Design the upright shaft that joins gear and propeller in a small quadcopter's rotor. Heights are in mm from the motor's axis.

- Two plain bushes, bore 2.05, from 4 to 6.3 and from -6.3 to -4.
- A plastic gear, bore 1.94 ± 0.032, with a hub from -3 to 4. In flight its top runs on the upper bush. It must not move on the shaft.
- The rotor needs 0.2 of end float. A hard push down on the propeller must not be left to the gear teeth alone.
- The arm's collar ends at 8.6.
- The propeller's bore runs from 9 to 16.5: 2.08 round with two flats 1.68 apart. It slides on by hand. Above it, a 1.1 thick web takes an M1 x 3 thread-forming screw.
- Full throttle: 3.4 mN·m, 0.44 N of lift, 9,900 rpm.
- 400,000 a year, four to an aircraft.

The load is light: even at the flattened, hollow top, taken as a 1.6 mm tube with a 0.9 mm bore, 3.4 mN·m gives about 5 MPa of shear. The number and the details decide the process. I head the shaft cold from drawn C10C wire, whose smooth skin serves as the journals, and nickel it.

It runs from -6 to 16.5 mm. A shoulder 2.8 mm across and 0.8 mm thick has its top at -3, where it stops the gear's hub. Its underside is then 0.2 mm above the lower bush. That gap is the end float, and it is where a push on the propeller lands. A rolled knurl grips the gear.

Two flats, 1.6 mm apart, start at 8.6 mm, level with the collar, and drive the propeller. A 0.9 mm hole, 2.45 mm deep, takes the screw with 1.9 mm of thread. The wall between hole and flats is only 0.35 mm, so the screw must be driven gently.

The model, in FreeCAD:

```python
"""Rotor shaft."""

import FreeCAD as App
import Part
from FreeCAD import Vector

SHAFT_D, SHAFT_FROM, SHAFT_TO, SHAFT_CHAMFER = 2, -6, 16.5, 0.15
SHOULDER_D, SHOULDER_T = 2.8, 0.8  # stops the gear's press, and lands on the lower bush when the propeller is pushed down
FLATS = 1.6
FLATS_FROM = 8.6
SHAFT_PILOT = 0.9
SHAFT_PILOT_L = 2.45
BUSH_Z = 4
END_FLOAT = 0.2  # of the rotor between its bushes
SHOULDER_Z = END_FLOAT - BUSH_Z + SHOULDER_T


def brick(x0, x1, y0, y1, z0, z1):
    return Part.makeBox(x1 - x0, y1 - y0, z1 - z0, Vector(x0, y0, z0))


def turned(profile):
    """A profile (radius, place along the axis) revolved about Z."""
    points = [Vector(0, r, z) for r, z in profile]
    face = Part.Face(Part.makePolygon(points + points[:1]))
    return face.revolve(Vector(0, 0, 0), Vector(0, 0, 1), 360)


def shaft_profile():
    r, shoulder, pilot, edge, under = SHAFT_D / 2, SHOULDER_D / 2, SHAFT_PILOT / 2, SHAFT_CHAMFER, SHOULDER_Z - SHOULDER_T
    top = SHAFT_TO
    hollow = [(pilot, top), (pilot, top - SHAFT_PILOT_L), (0, top - SHAFT_PILOT_L - 0.2)]
    return [(0, SHAFT_FROM), (r - edge, SHAFT_FROM), (r, SHAFT_FROM + edge), (r, under), (shoulder, under), (shoulder, SHOULDER_Z), (r, SHOULDER_Z),
            (r, top - edge), (r - edge, top), *hollow]


def make_rotor_shaft():
    """With two flats that drive the propeller, and hollow for the propeller's thread-forming screw. The knurl under the gear, from z = -2 to 2, is not drawn."""
    shaft = turned(shaft_profile())
    for y0, y1 in ((FLATS / 2, SHAFT_D), (-SHAFT_D, -FLATS / 2)):
        shaft = shaft.cut(brick(-SHAFT_D, SHAFT_D, y0, y1, FLATS_FROM, SHAFT_TO))
    return shaft.removeSplitter()


result = make_rotor_shaft()
Part.show(result)
```
